Under the sliding weight of a vacuum relief valve lies a soft rubber pad that closes on a round seat. Something must hold the pad to the weight. All diameters share the valve's axis.

1. Pad: 140 mm outside, 97 bore, 4 thick. The weight has a boss of 96 diameter inside it, 3.4 high.
2. Four M6 × 16 screws on a 70 circle, into threads 14 deep in the boss.
3. The seat's bore is 120. The plate enters it each time the valve shuts.
4. A guide rod of 20 passes through. It runs in a bush of 23 outside diameter, pressed into the weight 3.4 behind the boss's face.
5. When the valve is lifted out, a circlip on the rod, 22.9 across with lugs out to radius 13.7, must catch the 7.6 kg.
6. Air, nitrogen and water vapour. No paint or plating.
7. 400 a year.

A flat ring is enough. It is laser-cut from 4 mm stainless sheet, which stands bare in damp gas, and tumbled so that no burr cuts the rubber.

The outside diameter of 112 mm lies between two limits. It covers 7.5 mm of the pad's inner edge, and enters the 120 mm seat with 4 mm to spare all round. The screws draw the plate down onto the metal boss, so the pad is always squeezed by 0.6 mm, however hard they are tightened.

The 22 mm hole does three things. It clears the rod by 1 mm all round, overlaps the edge of the 23 mm bush so that the bush cannot creep out, and is small enough to land on the circlip when the valve is lifted out. Four 6.6 mm holes take the screws.

The model, in FreeCAD:

```python
"""Pad plate."""

import FreeCAD as App
import Part
from FreeCAD import Vector
from math import cos, radians, sin

PAD_PLATE_D = 112
PAD_PLATE_T = 4
PAD_PCD = 70
BUSH_D = 23
CLEAR = {3: 3.4, 5: 5.5, 6: 6.6, 8: 9, 12: 13.5}


def polar(r, angle, x=0):
    return x + r * cos(radians(angle)), r * sin(radians(angle))


def circle_of(d, n=4, start=45):
    return [Vector(*polar(d / 2, start + k * 360 / n), 0) for k in range(n)]


plate = Part.makeCylinder(PAD_PLATE_D / 2, PAD_PLATE_T)
bore = Part.makeCylinder((BUSH_D - 1) / 2, PAD_PLATE_T)
holes = [Part.makeCylinder(CLEAR[6] / 2, PAD_PLATE_T, p) for p in circle_of(PAD_PCD)]

result = plate.cut([bore] + holes)
Part.show(result)
```
